The front of a robot vacuum rests on one swivelling caster, and this is its rolling part.

- It turns on a fixed steel pin, 3 mm in diameter, whose axis is 9 mm above the floor.
- The fork's slot is centred on the roller. It is 14.7 mm wide at its mouth, 5.5 mm below the axis, and each side leans in by 0.6° toward the top. It leaves 9.8 mm from the axis to the front and above.
- Load: up to 10 N, at 0.3 m/s.
- The caster swivels round a point 6 mm ahead of the pin whenever the robot turns, and should do so easily.
- It runs on hard floors and carpet, through dust, hair and water, without lubrication, and must not mark the floor.
- Needed: 60,000 a year.

Axle height sets the diameter at 18 mm. The tread is crowned: 9 mm in radius at the middle and 8.4 toward its ends. On a hard floor it then touches near its centre and scrubs little as the caster swivels. The crown is also where the mould parts.

Nylon (PA6), injection moulded, runs dry on steel. With a bore of 3.16 mm on the 3 mm pin and a hub 14.2 mm long, the pressure is 10 / (3 × 14.2) = 0.23 MPa, so wear should be slow. The hub stands 0.5 mm proud of the rim on each side and leaves at least 0.16 mm to the fork (0.25 − 8.8 × tan 0.6°, at the hub's top), so only its small end faces rub there.

A solid roller would sink as it cooled. The part is therefore a rim and a hub joined by a 2 mm web in the middle, open from both sides.

CAD program (build123d, mm):

```python
"""Caster roller. z runs along the pin, which lies level; the origin is the roller's middle, 9 mm above the floor."""

from functools import cache
from build123d import *

CASTER_D = 18


def poly(*points):
    """A polygon; a third number rounds that corner."""
    corners = [p[:2] for p in points]
    clockwise = sum(a[0] * b[1] - a[1] * b[0] for a, b in zip(corners, corners[1:] + corners[:1])) < 0
    with BuildSketch() as s:
        Polygon(*(corners[::-1] if clockwise else corners), align=None)
        for p in points:
            if len(p) == 3:
                fillet(s.vertices().sort_by_distance((p[0], p[1], 0))[0], p[2])
    return s.sketch


def turned(*profile, at=(0, 0), mode=Mode.ADD):
    """A profile of (r, z) revolved about an axis along z through a point; its seam lies toward -y."""
    side = Plane((*at, 0), x_dir=(0, -1, 0), z_dir=(-1, 0, 0))
    return revolve((side * poly(*profile)).faces(), Axis((*at, 0), (0, 0, 1)), mode=mode)


@cache
def make_caster_roller():
    r = CASTER_D / 2
    with BuildPart() as p:
        turned((1.58, -7.1), (3.3, -7.1), (3.45, -1), (r - 2.3, -1), (r - 2.1, -6.6), (r - 0.6, -6.6, 0.6), (r, 0), (r - 0.6, 6.6, 0.6), (r - 2.1, 6.6), (r - 2.3, 1), (3.45, 1), (3.3, 7.1), (1.58, 7.1))
    return p.part


result = make_caster_roller()
```
